This part closes the rear of a vacuum drying chamber. Positions are from the chamber's axis, seen from the front: right, up.
- The chamber's wall is a 2.5 mm stainless strip, 300 x 275 inside with R22 corners, cut square at the rear.
- Full vacuum: 0.1 MPa from outside, about 8.2 kN over the chamber's section.
- Two upright ribs support it from behind. Their webs stand 60 to 63 to either side, with a heater 110 wide between them.
- Five fittings with 11.8 mm spigots pass through: suction (-115, -70), vent (-115, 66), gauge (-115, 106), wall sensor (0, -112), shelf probe (-103, 8.5).
- The wall runs at up to 135 °C. Inside there is water vapour, and the face is wiped with alcohol.
- It must be leak-tight for years.
- 2,000 a year.

Air pressure sets the thickness. The widest bare strip is the 120 between the ribs, and at 2.5 mm it bends at 0.1 x 120² / (2 x 2.5²) = 115 MPa. At 2 mm it would be 180, too near the cold yield of 205 for a wall that also gets hot.

304 welds tightly to the stainless strip and needs no coating against damp or alcohol. The plate is flat, so laser cutting is all the forming it takes. It is then polished, and passivated after welding.

Its outline is 305 x 280 with R24.5 corners, flush with the outside of the strip. It sits on the strip's end, and the tight TIG seam runs round the inside corner, where it can be wiped.

The five holes are 12 mm, 0.1 wider than the spigots all round, so the fittings drop in and the gap is small enough to weld shut. One size serves all five.

The model, in OpenSCAD:

```openscad
// Chamber back.

$fn = 96;

CX = 365;  // axis of chamber, window and door
CZ = 239;
ROOM_W = 300;
ROOM_H = 275;
ROOM_R = 22;
WALL = 2.5;
SHELF_T = 2;
SHELF_PITCH = 31;
SHELF_TOP = 347.5;
SHELF_ZS = [for (k = [0:3]) SHELF_TOP - 2 * k * SHELF_PITCH];
TRAY_ZS = [for (k = [0:2]) SHELF_ZS[k] - SHELF_PITCH];
HEATER_L = 224;
SERVICE_X = 250;  // the column of stubs on the chamber's back
SENSOR_AT = [CX, CZ - HEATER_L / 2];
PROBE_AT = [262, TRAY_ZS[1] - SHELF_T - 5];
VENT_STUB_Z = 305;
GAUGE_STUB_Z = 345;
STUB_HOLE = 12;
VALVE = [90, 129];
VALVE_END = 27;
ELBOW_RISE = 13;
SUCTION_Z = VALVE[1] + VALVE_END + ELBOW_RISE;
eps = 0.01;

module room_outline(grow) {
    offset(r = ROOM_R + grow)
        square([ROOM_W - 2 * ROOM_R, ROOM_H - 2 * ROOM_R], center = true);
}

module plate() {
    difference() {
        linear_extrude(WALL) room_outline(WALL);
        for (at = [
            SENSOR_AT,
            PROBE_AT,
            for (z = [SUCTION_Z, VENT_STUB_Z, GAUGE_STUB_Z]) [SERVICE_X, z]
        ])
            translate([at[0] - CX, at[1] - CZ, -eps])
                cylinder(h = WALL + 2 * eps, d = STUB_HOLE);
    }
}

plate();
```
